- Datum: a gyro wheel's centre; z along its swing axis, x from this part toward the wheel.
- The part is the upright of a C-shaped frame and keeps two bearings, 197 mm apart, in line.
- Upper arm: 76 mm wide, z 87 to 106, end face at x = −84. M5 threads at y ±12 and 4 mm dowels at y ±28, z = 96.5.
- Lower block: 76 mm wide, z −124 to −87, same end face. M5 threads at y ±22, z = −100; 4 mm dowels at y ±24, z = −116.
- Two hanger plates, 10 mm thick, butt against the far side at y ±33, with M5 threads at z = 50 and −45.
- The wheel's housing sweeps a 78 mm radius round the axis.
- The frame hangs from a body that tilts 30° to a padded stop, and this swings the plate's lower far edge toward a fixed column. The pad's give brings the edge about 20 mm nearer still.
- Load: a 3.9 kg gimbal, 84 mm from the end faces. Its wheel's spin of 1.8 N m s, swung at 25° a second, adds a torque of 0.8 N m across the axis. Eight needed a year, for indoor use.

This plate decides whether the two bearings stay in line, so I size it for stiffness. The gimbal's 38 N at 92 mm from the plate's middle bend it with 3.5 N m, and the swung wheel adds 0.8 N m at most. On a section 76 mm wide and 16 mm thick these 4.3 N m make 1.3 MPa, and over 197 mm the plate turns by only 0.5 mrad.

It is a flat block of 6061, 227 mm long. The front face lies at x = −84, 6 mm outside the housing's sweep. The top is flush with the arm. The bottom, at z = −121, ends 3 mm short of the block, so that its far edge stays 24 mm off the column at full tilt, and about 4 mm once the pad has given.

Four reamed holes take dowels, two to each neighbour, so the frame goes back in line after service. Four 5.5 mm holes hold arm and block with screws from behind. Four more take screws from the front into the hangers.

Milling from both sides suits eight a year, and the reamed holes place the neighbours. The plate is black anodised with its reamed holes plugged: a 15 µm coat would narrow them by 15 µm, and a 4 mm m6 dowel has only 8 to 16 µm of play in them.

The model, in OpenSCAD:

```openscad
// Back plate.

$fn = 96;

FRAME_W = 76;
BACK_X = -84;
BACK_T = 16;
BACK_BOTTOM = -121;
ARM_Z = 87;
ARM_T = 19;
CHEEK_T = 10;
CHEEK_BACK_SCREWS = [50, -45];
CLEARANCE = 5.5;  // M5
SLIP = 0.02;
DOWEL = 4;
DOWEL_SINK = DOWEL + 0.6;
eps = 0.01;

CHEEK_Y = (FRAME_W - CHEEK_T) / 2;
BACK_REAR = BACK_X - BACK_T;
ARM_MID = ARM_Z + ARM_T / 2;
ARM_SCREWS = [for (y = [-12, 12]) [y, ARM_MID]];
ARM_DOWELS = [for (y = [-28, 28]) [y, ARM_MID]];
CASE_SCREWS = [for (y = [-22, 22]) [y, -100]];
CASE_DOWELS = [for (y = [-24, 24]) [y, -116]];
BACK_SCREWS = concat(ARM_SCREWS, CASE_SCREWS);
BACK_DOWELS = concat(ARM_DOWELS, CASE_DOWELS);
BACK_TO_CHEEKS = [for (side = [-1, 1], z = CHEEK_BACK_SCREWS) [side * CHEEK_Y, z]];

// Holes through the plate from its front face, each with an optional countersink.
module holes(places, d, sink = 0) {
    for (p = places)
        translate([BACK_X, p[0], p[1]])
            rotate([0, -90, 0]) {
                translate([0, 0, -eps])
                    cylinder(h = BACK_T + 2 * eps, d = d);
                if (sink > d)
                    translate([0, 0, -eps])
                        cylinder(h = (sink - d) / 2 + 2 * eps, r1 = sink / 2 + eps, r2 = d / 2 - eps);
            }
}

difference() {
    translate([BACK_REAR, -FRAME_W / 2, BACK_BOTTOM])
        cube([BACK_T, FRAME_W, ARM_Z + ARM_T - BACK_BOTTOM]);
    holes(BACK_SCREWS, CLEARANCE);
    holes(BACK_DOWELS, DOWEL + SLIP, DOWEL_SINK);
    holes(BACK_TO_CHEEKS, CLEARANCE);
}
```
